A cutter motor sits in a round cup that moves up and down through the floor of a sealed mower chassis. The gap between them must stay closed to water and clippings. Datum: the floor's upper face, on the cup's axis.

- Floor opening: 121 mm across. A flange above it leaves a 1.2 mm clamping gap, free out to a radius of 66 mm; a 0.3 mm bead stands in it at radius 63 mm.
- Cup: 92 mm across, with two keys reaching a radius of 49 mm.
- Under the cup, a second 1.2 mm gap is open from radius 40 to 46 mm, with a 0.3 mm bead at radius 43 mm.
- The cup's underside travels from 22 to 62 mm below the datum, in steps set by hand. It doesn't turn.
- Splashing water, grit, sunlight reflected from below; no pressure.
- 60,000 a year.

A travel of 40 mm in so narrow a ring rules out a sliding seal that grit would reach, so the part folds. EPDM stands weather and water. It is moulded between two jaws, and stretches off its core.

Five folds run between radii of 51 and 59.6 mm, with a 0.8 mm wall. That leaves 2 mm to the keys inside and, as moulded, 0.9 mm to the floor opening. The ten slanted walls are 8.0 mm long each, 80 mm together. At full reach they span only 60 mm, so the rubber never comes taut; at the shortest they have 20 mm, against 8 mm of solid rubber.

It is moulded at the middle of the travel, so the folds bend about equally both ways. A flat 1.2 mm flange at each end fills its clamping gap, and the beads press 0.3 mm into it to make the seal.

The part in build123d (millimetres):

```python
"""Bellows. Drawn at the middle height; z is measured up from the ground, and the datum, the floor's upper face, is at z = 107.5."""

import math
from build123d import *

TUB_WALL = 3.5
FLOOR_Z = 104
BLADE_Z = 40
CUP_R = 46
CUP_Z = (25.5, 111)
BELLOWS_R = (51, 58)
BELLOWS_WALL = 0.8
BELLOWS_FLANGE = 1.2
FOLDS = 5
WELL_R = 60.5


def lines(*points):
    return [Edge.make_line(a, b) for a, b in zip(points, points[1:])]


def turned(*profile, x=0, y=0):
    """A profile (r, z), revolved about an upright axis."""
    return Solid.revolve(Plane.XZ * Face(Wire(lines(*profile, profile[0]))), 360, Axis.Z).translate((x, y, 0))


def drum_base():
    return FLOOR_Z + TUB_WALL + BELLOWS_FLANGE


(r0, r1), t = BELLOWS_R, BELLOWS_FLANGE
low, high = BLADE_Z + CUP_Z[0] - t, drum_base()
pitch = (high - low - 4 * t) / FOLDS / 2
zigzag = [((r0, r1)[k % 2], low + 2 * t + k * pitch) for k in range(2 * FOLDS + 1)]
out = BELLOWS_WALL * math.hypot(r1 - r0, pitch) / pitch
with BuildPart() as bellows:
    add(turned((CUP_R - 6, low), (r0 + out, low), *[(r + out, z) for r, z in zigzag], (r0 + out, high - t), (WELL_R + 5, high - t), (WELL_R + 5, high), (r0, high), *zigzag[::-1],
               (r0, low + t), (CUP_R - 6, low + t)))

result = bellows.part
```
